- Two of these centre a gripper's jaw plate on its base jaw and clamp it there, and the finger's M6 screw must pass through each. Heights count from the joint between plate and base jaw.
- Plate: 11 mm recess up to 0.75 mm for a 9 x 1 mm O-ring, 8.5 mm hole up to 2.2 mm, then 10 mm. A finger's centring sleeve fills the 10 mm hole from 3.2 mm upward.
- Base jaw: 8.5 mm seat down to −3 mm, then an M8 x 0.5 thread to −6.8 mm.
- Sideways load at 8 bar: 480 N on each, or 1,450 N if one jaw takes the whole force.
- It has to come out from above with a hex key once the finger is off.
- Wet with coolant at the top.
- 2,400 a year.

Locating and clamping in the same hole calls for a hollow fitted screw. I turn it from 303 stainless bar, which cuts cleanly and resists coolant, then thread, broach and passivate it.

The shank is 8.47 mm, 0.03 mm under the holes. Its 4.2 mm of length lies about half in the plate and half in the base jaw. Less the O-ring's recess and the lead-ins, 1.45 mm bears in the plate and 1.5 mm in the base jaw, so it locates both. A flange 9.8 mm across and 1 mm thick clamps the plate and ends where the centring sleeve begins.

The bore is 6.2 mm for the M6 screw. That leaves little for the key: a 6.1 mm hexagon cuts only its corners into the bore. It is 4 mm deep and stops 1.2 mm above the thread's end of the shank, so it doesn't thin the wall under the thread.

At the joint about 24 mm² of section remain, so 480 N gives 20 MPa in shear, and 1,450 N gives 60 MPa.

The part in FreeCAD (millimetres):

```python
"""Sleeve. A hollow fitted screw: it centres the jaw plate and holds it on the base jaw, and the finger's screw passes through it.
Here z = 0 is the flange's underside, 2.2 mm above the joint between plate and base jaw"""

import math

import FreeCAD as App
import Part
from FreeCAD import Vector

LEAD_IN = 0.3
SLEEVE_D, SLEEVE_PLAY, SLEEVE_BORE, SLEEVE_FLANGE_D, SLEEVE_FLANGE_T = 8.5, 0.03, 6.2, 9.8, 1
SLEEVE_THREAD = 8
SLEEVE_FIT_L = 4.2
SLEEVE_L = 8.2
SLEEVE_KEY = 6.1
SLEEVE_KEY_DEPTH = 4


def turned(profile):
    """A solid of revolution about Z from (radius, z) corners."""
    points = [Vector(r, 0, z) for r, z in profile]
    face = Part.Face(Part.makePolygon(points + points[:1]))
    return face.revolve(Vector(0, 0, 0), Vector(0, 0, 1), 360)


shank, thread, bore = (SLEEVE_D - SLEEVE_PLAY) / 2, SLEEVE_THREAD / 2, SLEEVE_BORE / 2
sleeve = turned([(bore, -SLEEVE_L), (thread - LEAD_IN, -SLEEVE_L), (thread, LEAD_IN - SLEEVE_L), (thread, -SLEEVE_FIT_L), (shank, LEAD_IN - SLEEVE_FIT_L),
                 (shank, 0), (SLEEVE_FLANGE_D / 2, 0), (SLEEVE_FLANGE_D / 2, SLEEVE_FLANGE_T), (bore, SLEEVE_FLANGE_T)])

key_r = SLEEVE_KEY / 2 / math.cos(math.pi / 6)
corners = [Vector(key_r * math.cos(i * math.pi / 3), key_r * math.sin(i * math.pi / 3), SLEEVE_FLANGE_T) for i in range(6)]
key = Part.Face(Part.makePolygon(corners + corners[:1])).extrude(Vector(0, 0, -SLEEVE_KEY_DEPTH))

result = sleeve.cut(key)
Part.show(result)
```
